- Holds an acoustic modem down on its mount, on the back of a swimming robot.
- Datum: the mount's flat top, on the modem's axis; sizes in mm.
- Modem: 28 in diameter, with a soft flange at its foot, 31.5 in diameter and 1.5 thick, lying on the mount.
- The mount's top is 39 square. It has M3 inserts, 6 deep, at the corners of a 29 square.
- Water drag on the modem: 2.5 N sideways, about 20 above the mount.
- The modem's upper 10, from 26.5 up, must keep a clear view all round.
- It must not rattle or turn, and must come off with a hand key.
- One a robot, five a year; chlorinated water.

The soft flange can do the gripping. I cut a recess for it only 1.2 mm deep, so when the clamp meets the mount the 1.5 mm flange is squeezed by 0.3 mm. That stops rattle and turning, and the technician can't crush the flange, because the clamp then bears on the mount.

The plate is 3.5 mm thick, which leaves a 2.3 mm rim over the flange. The drag moment is only 2.5 · 20 = 50 N mm, so that is plenty. The bore is 28.6 mm, for a modem that drops in freely.

Outside, it matches the mount's 39 mm square with rounded corners, and its upper edge is bevelled. Four M3 x 8 screws put 4.5 mm of thread into the inserts. The whole clamp stays far below the modem's head. It is a flat print in PA12 powder.

The part in build123d (millimetres):

```python
"""Modem clamp."""

from build123d import *

FIT = 0.3                 # a side, between a printed face and what it holds
LEAD_IN = 0.5
M3_CLEAR = 3.6
MODEM_D = 28
MODEM_FLANGE_D, MODEM_FLANGE_H, CLAMP_BITE = 31.5, 1.5, 0.3     # the clamp squeezes the soft flange
PILLAR_PITCH = 29
PILLAR_D = 9.5
CLAMP_T = 3.5
UNDER = (Align.CENTER, Align.CENTER, Align.MAX)
AFT = (1, 0, 0)
FORE = (-1, 0, 0)
UP = (0, 0, 1)
DOWN = (0, 0, -1)


def facing(way, x, y, z):
    """A place whose z points along way."""
    return Plane((x, y, z), x_dir=UP if way in (AFT, FORE) else AFT, z_dir=way).location


def holes(places, d, depth, lead_in=0):
    """Flat-bottomed holes that go into the face at each place."""
    with Locations(*places):
        Cylinder(d / 2, depth, align=UNDER, mode=Mode.SUBTRACT)
        if lead_in:
            Cone(d / 2, d / 2 + lead_in, lead_in, align=UNDER, mode=Mode.SUBTRACT)


PILLARS = [(sx * PILLAR_PITCH / 2, sy * PILLAR_PITCH / 2) for sx in (-1, 1) for sy in (-1, 1)]

with BuildPart() as clamp:
    with BuildSketch():
        RectangleRounded(PILLAR_PITCH + PILLAR_D + 0.5, PILLAR_PITCH + PILLAR_D + 0.5, PILLAR_D / 2)
    extrude(amount=CLAMP_T)
    chamfer(clamp.faces().sort_by(Axis.Z)[-1].edges(), LEAD_IN)
    holes([(0, 0, CLAMP_T)], MODEM_D + 2 * FIT, CLAMP_T)
    holes([facing(DOWN, 0, 0, 0)], MODEM_FLANGE_D + 2 * FIT, MODEM_FLANGE_H - CLAMP_BITE, 0.3)
    holes([(x, y, CLAMP_T) for x, y in PILLARS], M3_CLEAR, CLAMP_T)

result = clamp.part
```
